Design the pressure casing of a water pump for 80 m³/h. Zero is the wheel's middle plane on its axis; right is as seen from the inlet.

- Wheel: 200 mm across, 27 mm wide at the rim, 3,500 rpm, counterclockwise from the inlet.
- Wear ring: 124.05 mm outside, with a 154 x 5 mm flange whose rear face is 31.7 mm ahead; two M5 screws on 138 mm. It ends 55.2 mm ahead.
- Inlet: face 58.7 mm ahead, for a 4 in Class 125 flange: eight 5/8-11 screws on 190.5 mm.
- Outlet: upward, face 190 mm above and 148 mm right; eight 1/2 in bolts on 168.3 mm.
- Cover: face 60 mm behind, spigot 228.56 x 14 mm with a 5.33 mm O-ring round it, eight 1/2 in studs on 266.7 mm.

Working pressure is 17.2 bar, with at most 9.4 bar at the inlet, outdoors. Pipes are supported. Include 1/4 in NPT points for vent, drain and gauge. The axis is 203.2 mm above the base. 500 a year.

A closed spiral passage at 500 a year means a sand casting round one core. Grey iron suits fresh water and the pressure.

The spiral is 42 mm wide, so it takes the 27 mm rim with room beside it, and grows toward a 76 mm outlet, where 80 m³/h runs at 4.9 m/s. The tongue has a round 6 mm nose about 9 mm from the vanes. It ties both side walls together, so its roots have wide fillets.

The wheel enters from behind through the 228.6 mm register. Register and ring seat are bored in one set-up, because together they centre the ring on the wheel. The O-ring's groove is 4.2 mm deep, which squeezes the cord by 21% while the faces meet metal to metal.

Pressure over that groove pulls with 1.72 x π/4 x 243² = 80 kN, or 10 kN a stud. The stud and inlet threads are blind, so none can leak. Four bosses carry the plugs: top, left side, bottom and neck.

The part in CadQuery (millimetres):

```python
"""Casing."""

from math import atan2, copysign, cos, degrees, radians, sin, tan
import cadquery as cq

TAPER = 1.5
DRAFT = tan(radians(TAPER))
DRILL_POINT = 140
EIGHT = [22.5 + 45 * k for k in range(8)]
UNC_1_2 = dict(d=12.7, drill=10.8)
UNC_5_8 = dict(d=15.875, drill=13.5)
NPT_1_4 = dict(d=13.7, drill=11.1)  # cut with a taper tap, to its gauge; drawn without the taper
M5 = dict(d=5, drill=4.2)
INLET = dict(d=228.6, circle=190.5, gasket_bore=119)
OUTLET = dict(d=199, circle=168.3, hole=14, thick=22, gasket_bore=90)
INLET_Y, BACK_Y = -58.7, 60
OUTLET_X, OUTLET_RISE, BACK_FACED_R = 148, 190, 68
UNDERSIDE = OUTLET_RISE - OUTLET["thick"]
BACK_D, STUD_CIRCLE = 292, 266.7
CHAMBER_R, VOLUTE_W, VOLUTE_FILLET, OUTLET_BORE, PIPE_ROOM = 108, 42, 16, 76, 4
THROAT, TONGUE = (110, 75), (106, 45)  # the ends of the tongue's flank
VOLUTE = [(3, -151), (114, 68.5), (125, 90), (139, 90), (153, 82.5)]  # radius and turn of the tongue's nose and of the spiral's arcs
SCROLL_INNER = 86
SCROLL_START, SCROLL_END = (149.5, 37.5, 0.92), (191, 45, 0.62)  # outer radius, half width, fullness
SCROLL_GROWTH = (2.6, 5, 2)  # the power of the angle by which each of them grows
NECK = [(0, SCROLL_INNER, *SCROLL_END), (60, 95, 195.5, 47.5, 0.57),  # rise, inner x, outer x, half width, fullness
        (120, 97.5, 198.5, 50.5, 0.55), (OUTLET_RISE, 96, 200, 52, 0.55)]
PAD_FOOT, PAD_FILLET, NECK_FILLET, BOSS_D = 40, 8, 6, 28
PLUGS = [(0, 135, 43), (-143, 0, 43), (0, -152, 43), (OUTLET_X, 125, 53)]  # vent, side, drain, gauge
PLUG_HOLE, INLET_HOLE, STUD_HOLE = (NPT_1_4, 17.5, 37), (UNC_5_8, 23, 27), (UNC_1_2, 21, 24.5)  # tapped, drilled
POCKET, POCKET_AT = [(0, -1), (7, -1, 6), (12, -30), (0, -30)], 7  # cored pockets, into which the volute's three plugs open
SPIGOT_D = 228.6
REGISTER_L = 16
GLAND_D = 243
GLAND_DEPTH = 4.2
RING_D = 124
RING_L = 24
RING_LIP = 3
RING_FLANGE_D, RING_FLANGE_T, RING_CIRCLE, RING_ROOM, RING_HOLE = 154, 5, 138, 0.5, (M5, 9, 12)
RING_Y = INLET_Y + RING_LIP + RING_L


def polar(radius, angle):
    return radius * cos(radians(angle)), radius * sin(radians(angle))


def turned(corners, plane="XZ", x=0):
    """A solid turned about the plane's v axis, through corners (u, v), rounded where a radius follows: (u, v, radius)."""
    points = [corner[:2] for corner in corners]
    sketch = cq.Sketch().polygon([*points, points[0]])
    for u, v, radius in (corner for corner in corners if len(corner) == 3):
        sketch = sketch.vertices(cq.selectors.NearestToPointSelector((u, v, 0))).fillet(radius).reset()
    return cq.Workplane(plane, origin=(x, 0, 0)).placeSketch(sketch).revolve(360, (0, 0, 0), (0, 1, 0))


def oval(plane, a, b, fullness, draft=0.0):
    """A section of half axes a and b; fullness 0.55 is an ellipse, 1 nearly a rectangle."""
    lean = 1 - draft * fullness * b / a
    return cq.Wire.assembleEdges([
        cq.Edge.makeBezier([plane.toWorldCoords(p) for p in ((u, 0), (u * lean, v * fullness), (u * fullness, v), (0, v))])
        for u, v in ((a, b), (-a, b), (-a, -b), (a, -b))])


def boss(diameter, height):
    return cq.Solid.makeCone(diameter / 2 + DRAFT * height, diameter / 2, height)


def tapped(thread, tap_depth, drill_depth):
    """The room of a tapped hole, from z = 0 down."""
    major, minor = thread["d"] / 2, thread["drill"] / 2
    tip = drill_depth + minor / tan(radians(DRILL_POINT / 2))
    return turned([(0, 0), (major, 0), (major, -tap_depth), (minor, -tap_depth), (minor, -drill_depth), (0, -tip)]).val()


def tapped_circle(hole, z, facing, diameter, count, start):
    """Tapped holes on a circle, in a face at z that looks up (facing = 1) or down (-1)."""
    room = tapped(*hole)
    face = cq.Plane((0, 0, z), (1, 0, 0), (0, 0, facing))
    return cq.Workplane(face).polarArray(diameter / 2, start, 360, count).eachpoint(lambda at: room.moved(at), True)


def volute_section(angle, rise, inner, outer, half, fullness):
    x, y = polar((inner + outer) / 2, angle)
    plane = cq.Plane((x, y + rise, 0), (*polar(1, angle), 0), (*polar(1, angle - 90), 0))
    return oval(plane, (outer - inner) / 2, half, fullness, DRAFT)


def scroll_sizes(angle):
    return [a + (b - a) * (angle / 360) ** power for a, b, power in zip(SCROLL_START, SCROLL_END, SCROLL_GROWTH)]


def scroll():
    return cq.Solid.makeLoft([volute_section(angle, 0, SCROLL_INNER, *scroll_sizes(angle)) for angle in range(10, 361, 25)])


def neck():
    return cq.Solid.makeLoft([volute_section(0, *row) for row in NECK])


def waterways():
    """Spiral, throat and diffuser. The tongue ties the two walls together, so its round nose has wide fillets at its roots."""
    x, y = TONGUE
    heading = degrees(atan2(y - THROAT[1], x - THROAT[0]))
    wall = cq.Workplane(origin=(0, 0, -VOLUTE_W / 2)).moveTo(*THROAT).lineTo(x, y)
    for radius, turn in VOLUTE:
        side = copysign(90, turn)
        dx, dy = polar(radius, heading + side)
        cx, cy = x + dx, y + dy
        (mx, my), (ex, ey) = [polar(radius, heading - side + part) for part in (turn / 2, turn)]
        x, y = cx + ex, cy + ey
        wall = wall.threePointArc((cx + mx, cy + my), (x, y))
        heading += turn
    water = (
        wall.lineTo(x + (THROAT[1] - y) / tan(radians(heading)), THROAT[1])
        .close()
        .extrude(VOLUTE_W)
        .edges("not (|Z or |X)")
        .fillet(VOLUTE_FILLET)
    )
    mouth = cq.Wire.assembleEdges([
        cq.Edge.makeCircle(OUTLET_BORE / 2, cq.Vector(OUTLET_X, OUTLET_RISE, 0), cq.Vector(0, 1, 0), angle, angle + 45)
        for angle in EIGHT])
    water = water.union(cq.Solid.makeLoft([water.faces("|Y").val().outerWire(), mouth]))
    pocket = turned(POCKET).val()
    for x, y, _ in PLUGS[:3]:
        water = water.union(pocket.moved(cq.Plane((x, y, POCKET_AT), normal=(x, y, 0)).location))
    return water


def casing_body():
    """The casing's outside, about the volute's middle plane; Z points to the inlet and Y up."""
    pad, back, rim = INLET["d"] / 2, BACK_D / 2, OUTLET["d"] / 2
    foot, pipe = pad + DRAFT * (-INLET_Y - PAD_FOOT), NECK[-1][3]
    # inlet pad, blended into the volute, and the ring for the studs
    body = cq.Workplane(obj=scroll()).union(
        turned([(0, -INLET_Y), (pad, -INLET_Y), (foot, PAD_FOOT, PAD_FILLET), (foot + 2 * PAD_FILLET, PAD_FOOT - PAD_FILLET),
                (foot + 2 * PAD_FILLET, 0), (back + DRAFT * BACK_Y, 0), (back, -BACK_Y), (0, -BACK_Y)]))
    # the neck, with fillets where its walls meet the volute and the pad
    outlet_neck = neck()
    own_edges = cq.Compound.makeCompound([*body.edges().vals(), *outlet_neck.Edges()])
    body = (
        body.union(outlet_neck)
        .edges()
        .filter(lambda e: own_edges.distance(cq.Vertex.makeVertex(*e.positionAt(0.5).toTuple())) > 1e-3)
        .fillet(NECK_FILLET)
    )
    # outlet flange, blended into the neck
    body = body.union(
        turned([(0, OUTLET_RISE), (rim, OUTLET_RISE), (rim, UNDERSIDE), (BACK_FACED_R, UNDERSIDE), (BACK_FACED_R, UNDERSIDE - 5),
                (pipe + 2, UNDERSIDE - 7, NECK_FILLET), (pipe - 6, UNDERSIDE - 22), (0, UNDERSIDE - 22)], "XY", OUTLET_X))
    for x, y, top in PLUGS:
        body = body.union(boss(BOSS_D, top).translate(cq.Vector(x, y, 0)))
    return body


CHAMBER = [(RING_D / 2, -RING_Y), (RING_D / 2 + 12, -RING_Y - 2), (RING_D / 2 + 30, VOLUTE_W / 2 - 1),
           (CHAMBER_R, 0), (CHAMBER_R, REGISTER_L - BACK_Y)]  # round the impeller

lip, bore, gland = INLET["gasket_bore"] / 2, SPIGOT_D / 2, GLAND_D / 2
shoulder, gland_floor = -INLET_Y - RING_LIP, GLAND_DEPTH - BACK_Y
ring_seat = RING_FLANGE_T - RING_Y
casing = casing_body().cut(waterways())
# wear ring's seat, impeller chamber, register and O-ring gland
casing = casing.cut(
    turned([(0, -INLET_Y), (lip, -INLET_Y), (lip, shoulder), (RING_D / 2, shoulder), *CHAMBER, (bore, REGISTER_L - BACK_Y),
            (bore, gland_floor), (gland, gland_floor), (gland, -BACK_Y), (0, -BACK_Y)]))
casing = casing.cut(cq.Workplane(origin=(0, 0, ring_seat)).circle(RING_FLANGE_D / 2 + RING_ROOM).extrude(-RING_L))
casing = casing.cut(tapped_circle(RING_HOLE, ring_seat, -1, RING_CIRCLE, 2, 0))
casing = casing.cut(tapped_circle(INLET_HOLE, -INLET_Y, 1, INLET["circle"], 8, EIGHT[0]))
casing = casing.cut(tapped_circle(STUD_HOLE, -BACK_Y, -1, STUD_CIRCLE, 8, EIGHT[0]))
for plug in PLUGS:
    casing = casing.cut(tapped(*PLUG_HOLE).translate(cq.Vector(*plug)))
outlet_face = cq.Workplane("XZ", origin=(OUTLET_X, OUTLET_RISE, 0))
casing = casing.cut(outlet_face.circle(OUTLET["gasket_bore"] / 2).extrude(PIPE_ROOM))  # clears the end of a pipe that runs in deep
casing = casing.cut(
    cq.Workplane("XZ", origin=(OUTLET_X, OUTLET_RISE, 0))
    .polarArray(OUTLET["circle"] / 2, EIGHT[0], 360, 8)
    .circle(OUTLET["hole"] / 2)
    .extrude(OUTLET["thick"])
)

result = casing
```
